One crossed roller bearing carries the whole forearm of a welding robot. Its outer ring must be clamped into the elbow casting from behind. Depths count rearward from the bearing's rear face.

- Bearing: 80 x 120 x 16 mm, standing 0.1 mm proud of its seat. The inner ring turns and is 94 mm across.
- Behind the bearing the aluminium casting opens to a 140 mm bore, with a flat step between the two diameters.
- A gear rim 116 mm across turns with the forearm and begins 7 mm behind the bearing.
- Tilting moment: up to 612 N m, the peak of the elbow drive.
- It runs in oil, and nothing may work loose.
- 2,000 a year.

There are only 7 mm in front of the gear rim, so the clamp has to be a flat ring. S235 sheet of 4.76 mm, laser-cut, leaves 2.2 mm to the rim. It is blackened, since it lives in oil.

The outside is 139 mm, free in the 140 mm bore. The hole is 106 mm: the ring covers the outermost 7 mm of the bearing all round and stays 6 mm clear of the turning inner ring. As the bearing stands 0.1 mm proud, the ring presses on it first. But the screws sit 4.5 mm outside the bearing's edge, and at about a tenth of their preload they have tipped the ring so far that its rim rests on the casting too.

The screws have to fit between bearing and bore, which suits M4 on a 129 mm circle. Their heads stand higher than the start of the gear rim, but pass 3 mm outside it.

Small screws mean many. With 16, the tilting moment pulls the worst one with 4 x 612/(16 x 0.129) = 1.2 kN, against about 4.7 kN of preload at half of yield. The casting takes its share of that: the ring rests 4.5 mm inside the screws and 5 mm outside them, which leaves the bearing 4.7 x 5/9.5 = 2.5 kN per screw. At the bearing's edge the moment asks for 4 x 612/(16 x 0.12) = 1.3 kN, so the bearing stays clamped.

The model, in CadQuery:

```python
"""J4 retainer."""

import cadquery as cq

CLEARANCE = {4: 4.5}
HEAD_BORE = 140
THICKNESS = 4.76

result = (
    cq.Workplane("XY")
    .circle(HEAD_BORE / 2 - 0.5)
    .circle(106 / 2)
    .extrude(THICKNESS)
    .faces(">Z")
    .workplane(origin=(0, 0, THICKNESS))
    .polarArray(129 / 2, 0, 360, 16)
    .hole(CLEARANCE[4])
)
```
